An electrical cabinet of about 20 kg hangs on the side wall of a machine's head, and four of these hold its back off the wall. The wall has M8 threads at ±140 mm across and ±190 mm up from the cabinet's middle, and the cabinet's 1.5 mm steel back has 9 mm holes to match. Screw heads on the wall stand up to 14 mm proud behind the cabinet. Each M8 screw goes through from inside the cabinet and is tightened to about 15 kN. The same screws earth the wall through the cabinet. With four to a machine, that makes 160 a year.

Tightening the screw loads this part far more than the cabinet's weight, which is only about 50 N on each. So it must be a metal sleeve, which keeps the screw tight and the earth connection with it. S235 bar is drilled, parted off and faced, and can be welded to the cabinet's back, so nothing has to be held in place while the cabinet is hung.

A length of 18 mm clears the tallest screw head by 4. The bore of 9 mm matches the cabinet's holes. The outside is 16 mm. With 0.5 mm chamfers, each end bears on a ring from 10 to 15 mm, 98 mm², so the tightened screw presses it with about 153 MPa, under the steel's 235.

The model, in OpenSCAD:

```openscad
// Cabinet spacer.

$fn = 96;

CABINET_OFF = 18;
CABINET_SPACER_D = 16;
CLEAR = 9;  // clearance hole for M8
edge = 0.5;
eps = 0.01;

// A cylinder with both of its end edges chamfered.
module chamfered_cylinder(d, length, edge) {
    rotate_extrude()
        polygon([
            [0, 0],
            [d / 2 - edge, 0],
            [d / 2, edge],
            [d / 2, length - edge],
            [d / 2 - edge, length],
            [0, length]
        ]);
}

// A through bore with both of its mouths chamfered.
module chamfered_bore(bore, length, edge) {
    rotate_extrude()
        polygon([
            [0, -eps],
            [bore / 2 + edge + eps, -eps],
            [bore / 2, edge],
            [bore / 2, length - edge],
            [bore / 2 + edge + eps, length + eps],
            [0, length + eps]
        ]);
}

module sleeve(d, bore, length, edge = 0.5) {
    difference() {
        chamfered_cylinder(d, length, edge);
        chamfered_bore(bore, length, edge);
    }
}

sleeve(CABINET_SPACER_D, CLEAR, CABINET_OFF, edge);
```
